- Drive wheel body of a 3 kg floor robot, two in each, 200,000 a year.
- Datum: the tyre's mid-plane on the axle; plus is toward the gear case.
- Tyre: soft TPE, 68 mm outside, 18 wide, moulded onto this part afterwards.
- Shaft: hexagon 6.6 across flats, from +1.6 to its end at −4.2. It has a 2.1 pilot for a 2.6 by 10 mm screw, driven from the minus side.
- Gear case: a 14.4 mm nose round the shaft reaches in to +1.9; the case's wall is at +9.8.
- Wheel hood: its wall is at −11.
- Loads: 15 N on the tyre, more for a moment when it drops off an 18 mm sill; 0.45 N m of peak torque.
- House dust, hair and some water.

The gear case's nose reaches almost to the tyre's middle, so the wheel has to be a dish: a rim round the nose, with the web set back where the shaft ends.

- ABS, injection moulded, is stiff enough and can go into a second mould for the tyre. The rim has a radius of 30 mm, which leaves 4 mm of TPE.
- A bead 0.9 mm high round the middle of the rim keeps the tyre from creeping sideways, and is where the mould parts.
- The web is 2 mm thick, from −4.2 to −6.2. The shaft's end seats on it and the screw clamps it.
- An 11.4 mm hub carries a hexagon socket 5.8 mm deep. Peak torque puts about 450 / (6 × 3.8) = 20 N on each corner.
- The hub ends at +1.6, 0.3 mm from the nose.
- Six ribs, 4 mm high, stiffen the web against side knocks and stay 2.1 mm below the nose.

The model, in CadQuery:

```python
"""Wheel."""

import math
import cadquery as cq

DRAFT = 0.6
SLOPE = math.tan(math.radians(DRAFT))
WALL = 2.0
CLEAR_26 = 2.9
HEX_AF = 6.6
TRACK = 215.0
TYRE_W = 18.0
RIM_OUT_R = 30.0
CASE_X = 117.3
WHEEL_MID = TRACK / 2 - CASE_X
WHEEL_BUSH_Z = -7.0
WHEEL_WEB_Z = -14.0


def make_wheel():
    """z = 0 is the tyre's middle; the dish opens toward the gear case."""
    half, web = TYRE_W / 2, WHEEL_WEB_Z - WHEEL_MID
    wheel = (
        cq.Workplane("YZ")
        .polyline([
            (CLEAR_26 / 2, web - WALL), (RIM_OUT_R - 5, web - WALL), (RIM_OUT_R - 2.6, -half), (RIM_OUT_R - 0.2, -half),
            (RIM_OUT_R, -1.2), (RIM_OUT_R + 0.9, -1), (RIM_OUT_R + 0.9, 1), (RIM_OUT_R, 1.2),
            (RIM_OUT_R - 0.2, half), (RIM_OUT_R - 1.7, half), (RIM_OUT_R - 2, -half + WALL), (RIM_OUT_R - 4.2, web),
            (CLEAR_26 / 2, web),
        ])
        .close()
        .revolve(360, (0, 0, 0), (0, 1, 0))
    )

    hub = (
        cq.Workplane("XY", origin=(0, 0, web))
        .circle(11.4 / 2)
        .extrude(WHEEL_BUSH_Z - 1.2 - WHEEL_MID - web, taper=DRAFT)
    )
    wheel = wheel.union(hub)

    for inner, outer, foot in ((5.2, RIM_OUT_R - 3.2, web - 1.6), (RIM_OUT_R - 3.6, RIM_OUT_R - 1.2, -half + 1.6)):
        ribs = (
            cq.Workplane("XY", origin=(0, 0, foot))
            .polarArray((inner + outer) / 2, 0, 360, 6)
            .rect(outer - inner, 2 * (0.6 + (web - foot) * SLOPE))
            .extrude(web + 4 - foot, taper=DRAFT)
        )
        wheel = wheel.union(ribs)

    hexagon = (
        cq.Workplane(cq.Plane(origin=(0, 0, 3), xDir=(1, 0, 0), normal=(0, 0, -1)))
        .polygon(6, (HEX_AF + 0.2) / math.cos(math.radians(30)))
        .extrude(3 - web, taper=DRAFT)
    )
    return wheel.cut(hexagon)


result = make_wheel()
```
